Each of the two shells of a small charcoal grill is gripped by one of these, so 20,000 are needed a year. It lies over 2 mm glass-fibre felt that must be squeezed to 1.5 mm on a seat of 78.5 mm radius. The groove is 13.5 mm wide between ribs of 83.2 mm radius, and the part must spring over a rib to get in. One M4 screw closes it at 92 mm from the shell's axis, through a spacer 5 mm long and 8 mm across. A steel hinge half, 80 mm wide at most and 12 mm high, is welded to its outside, centred 65° round from the screw. On the lid, a handle opposite the hinge pulls on it with about 5 N, through two M5 studs welded to its outside 25° to either side of the handle's middle. The shell may reach 160 °C and outgrow it by up to 0.24 mm in radius.

The felt should get the same squeeze every time, whatever the screw's torque. So the part is an open hoop whose ears close hard on the spacer, 5 mm apart, and leave an inside radius of 80 mm: 78.5 plus 1.5 mm of felt.

It is S355 strip, 12.5 × 1.52 mm, cropped and pierced, with the ears bent to a 2.5 mm inside radius and the hoop then rolled. The joint stays open. At 12.5 mm wide it has 0.5 mm of room on each side in the groove.

To pass a rib the hoop must open by about 2π × 3.2 = 20 mm at the ears. The thin strip bends that far elastically.

The ears reach out to 98.5 mm, with 4.5 mm holes at 92 mm and 3 mm rounded corners. Silicone powder coat suits the heat; it goes on after the hinge half and, on the lid's band, the two studs are welded, with the studs' threads masked.

CAD program (CadQuery, mm):

```python
"""Band. A hoop whose two ears point along x."""

import cadquery as cq

GROOVE_R = 80
BAND_W = 12.5
BAND_T = 1.52
EAR_TIP = 98.5
EAR_SCREW_R = 92
EAR_GAP = 5
BAND_R = GROOVE_R + BAND_T
BAND_BEND, CORNER = 2.5, 3
M4_HOLE = 4.5


def keyhole(radius, width, bend):
    """A disc with a bar out to the ear tips, rounded where the two meet."""
    bar = cq.Workplane("XY").box(EAR_TIP, width, BAND_W, centered=(False, True, True))
    return (
        cq.Workplane("XY")
        .cylinder(BAND_W, radius)
        .union(bar)
        .edges(cq.selectors.BoxSelector((radius - 1, -width, -1), (radius + 1, width, 1)))
        .fillet(bend)
    )


inside = keyhole(GROOVE_R, EAR_GAP, BAND_BEND + BAND_T)
hoop = keyhole(BAND_R, EAR_GAP + 2 * BAND_T, BAND_BEND).cut(inside)
hoop = hoop.edges("|Y").fillet(CORNER)

screw_hole = (
    cq.Workplane("XZ")
    .center(EAR_SCREW_R, 0)
    .circle(M4_HOLE / 2)
    .extrude(EAR_GAP / 2 + 2 * BAND_T, both=True)
)

result = hoop.cut(screw_hole)
```
